A steered caster has an angle sensor above it, in a plastic cap. I need the piece that carries this cap on the caster's fixed bearing head.

Heights count from the head's upper shoulder, which is 46 mm across. Above it stands a spigot of 38 mm diameter, 14 mm high. The cap's lower edge belongs at 24 mm. The cap has a 40.4 mm bore and a hole for an M3 screw on each of two opposite sides, 5 mm above its edge; the screws' tips reach to 15 mm from the axis.

Inside, a turning locknut, 21 mm over its corners, reaches up to 32.4 mm. A magnet on the axis at about 51 mm is what the sensor reads, so nothing here may disturb its field. A motor hood stands 37 mm from the axis on one side.

The cap must come off for service; your piece needn't. Loads are only knocks. Quantity: 24 a year.

Everything here is round and must share the stem's axis, so I turn it from bar. Aluminium is non-magnetic and holds an M3 thread.

The lower half is bored to 38.05 mm and slips over the spigot with 0.025 mm a side, which suits retaining compound. The bore is 15 mm deep over a 14 mm spigot. The ring therefore lands on the head's outer shoulder, and its height doesn't depend on the spigot's end.

Outside it is 45 mm up to 24 mm, where a step carries the cap's edge. Above the step a 40 mm collar, 10 mm high, centres the cap with 0.2 mm a side. Its inside is 30 mm, which clears the locknut's corners by 4.5 mm.

That leaves a 5 mm wall for the two cross-tapped M3 holes, ten turns of thread. The screw tips end flush with the inside.

The model, in FreeCAD:

```python
"""Sensor ring."""

import FreeCAD as App
import Part
from FreeCAD import Vector

LEAD = 0.5
HEAD_Z = 319
HEAD_L = 85
HEAD_SPIGOT_D = 38
RING_Z = 390
RING_D = 45
CAP_Z = 414
CAP_BORE = 40
X = Vector(1, 0, 0)


def turn(*points):
    """Revolves (radius, z) points about Z."""
    profile = [Vector(r, 0, z) for r, z in points]
    face = Part.Face(Part.makePolygon(profile + profile[:1]))
    return face.revolve(Vector(0, 0, 0), Vector(0, 0, 1), 360)


CAP_SCREW_Z, RING_SEAT = 5, HEAD_Z + HEAD_L + 1 - RING_Z

bore, shoulder = HEAD_SPIGOT_D / 2 + 0.025, CAP_Z - RING_Z
ring = turn((bore + LEAD, 0), (RING_D / 2, 0), (RING_D / 2, shoulder), (CAP_BORE / 2, shoulder), (CAP_BORE / 2, shoulder + 9.5), (CAP_BORE / 2 - LEAD, shoulder + 10),
            (15, shoulder + 10), (15, RING_SEAT), (bore, RING_SEAT), (bore, LEAD))
ring = ring.cut(Part.makeCylinder(3 / 2, RING_D, Vector(-RING_D / 2, 0, shoulder + CAP_SCREW_Z), X))

result = ring
Part.show(result)
```
